- Raises a turning knob above the handles of six pipettes that stand in a ring round it.
- Datum: the flat top of the lid it stands on, height 0, on the turning axis. The flat reaches radius 30; handles start at radius 32.5 and end at height 92.
- Three 2.9 mm thread-forming screws come up through the lid at radius 11, every 120°, and stand 8.6 mm above it.
- The knob has two halves that meet at height 106. The lower half starts at 99. Both have a keyed hole, 8.2 mm across and 6.6 mm over two flats at height 99, narrowing to 8.1 mm and 6.5 mm where the halves meet; the upper one's is 1.6 mm deep.
- One 2.9 mm screw comes down through the knob and ends at height 100.
- Loads at the knob: 150 N mm torque, 15 N lift, 20 N sideways at height 106.
- Wiped with water or 70% ethanol.
- Needed: 3,000 a year.

The sideways push governs: it bends a tall, thin post whose foot has only 30 mm of radius to stand on. I mould post and foot in one piece of ASA.

The foot is a dome, 58 mm across and 16.5 mm high. The post tapers from 14.2 to 10.8 mm across and is hollow, with a wall of 2 mm at the top and 2.8 mm at the root; the taper frees the core. At its root, 20 N on a lever of 89.5 mm gives 1,790 N mm. Over a section modulus of 243 mm³ that is 7.4 MPa, well inside what ASA bears.

Six gussets, 1.6 mm thick, spread this load inside the dome from the post to the rim. Three bosses with 2.5 mm pilots take the screws from below.

On top stands an 8 mm spigot with two flats 6.4 mm apart. It is 8.3 mm high, so it passes through the lower half of the knob and 1.3 mm into the upper, and keys both. Its pilot takes the knob's screw. The spigot ends at height 107.3, which leaves 0.3 mm free below the floor of the upper half's hole. At 8.6 mm it would reach that floor with no gap: moulded a little long, it would hold the halves apart and the screw would no longer clamp the lower one.

The model, in CadQuery:

```python
"""Stem."""

from math import cos, radians, sin, tan
import cadquery as cq

places = 6
draft = 0.5
boss_d = 6.4
screw_len = 9.5
asa_pilot_d = 2.5
rib_t = 1.6
stem_screw_r = 11
dome_r, dome_h, dome_arc, dome_flare, post_foot_r, post_top_r, neck_blend, stem_h = 29, 16.5, 31, 2.5, 7.1, 5.4, 3, 99
stem_t = 2
spigot_d = 8
spigot_flats = 6.4
spigot_gap = 0.3  # free above the spigot, so that the screw clamps both halves of the knob
spigot_h = 8.6 - spigot_gap
stem_screws = [(stem_screw_r * cos(radians(a)), stem_screw_r * sin(radians(a))) for a in (90, 210, 330)]


def slant(height, angle=draft):
    return height * tan(radians(angle))


def pilot(depth, d):
    """A cored hole for a thread-forming screw, from its mouth downward."""
    pin = cq.Solid.makeCone(d / 2, d / 2 - slant(depth), depth, dir=cq.Vector(0, 0, -1))
    return cq.Workplane(obj=pin)


def boss(height, d):
    """A cored screw boss, from its mouth upward into the wall that carries it."""
    tube = cq.Workplane(obj=cq.Solid.makeCone(boss_d / 2, boss_d / 2 + slant(height), height))
    return tube.cut(pilot(height, d).rotate((0, 0, 0), (1, 0, 0), 180))


def spigot(play=0.0):
    """Two flats key both halves of the knob to the stem."""
    return (
        cq.Sketch()
        .circle(spigot_d / 2 + play)
        .rect(2 * spigot_d, spigot_flats + 2 * play, mode="i")
    )


def stem_body(inset=0.0):
    rim, neck = dome_r - 2 * inset, (post_foot_r - 1.4 * inset, dome_h - 1.4 * inset)
    profile = (
        cq.Workplane("XZ")
        .moveTo(rim, 0.5)
        .lineTo(rim, 0)
        .lineTo(0, 0)
        .lineTo(0, stem_h - inset)
        .lineTo(post_top_r - inset, stem_h - inset)
        .lineTo(*neck)
        .radiusArc((dome_r - dome_flare - 1.3 * inset, dome_flare - inset / 2), dome_arc - inset)
        .tangentArcPoint((rim, 0.5), relative=False)
        .close()
    )
    corner = profile.vertices(cq.selectors.NearestToPointSelector((neck[0], 0, neck[1]))).vals()
    outline = profile.val().fillet2D(neck_blend + inset, corner)
    return cq.Workplane("XZ").add(outline).toPending().revolve()


# gussets carry a side push from the post to the rim and the screws
rib_h = dome_h + 3
gusset = (
    cq.Workplane("XY")
    .rect(dome_r, rib_t)
    .workplane(offset=rib_h)
    .rect(dome_r + 2 * slant(rib_h), rib_t + 2 * slant(rib_h))
    .loft(ruled=True)
)
screw_gaps = cq.Workplane("XY").pushPoints(stem_screws).circle(boss_d / 2 - 0.5).extrude(rib_h)
ribs = (
    cq.Workplane("XY")
    .polarArray(post_foot_r - stem_t + dome_r / 2, 30, 360, places)
    .eachpoint(gusset.val())
    .combine()
    .cut(screw_gaps)
)
bosses = cq.Workplane("XY").pushPoints(stem_screws).eachpoint(boss(dome_h, asa_pilot_d).val())
room = stem_body(stem_t).cut(ribs).cut(bosses)

key = cq.Workplane("XY", origin=(0, 0, stem_h)).placeSketch(spigot()).extrude(spigot_h, taper=draft)
stem = (
    stem_body()
    .cut(room)
    .union(key)
    .cut(pilot(screw_len - spigot_gap, asa_pilot_d).translate((0, 0, stem_h + spigot_h)))
)

result = stem
```
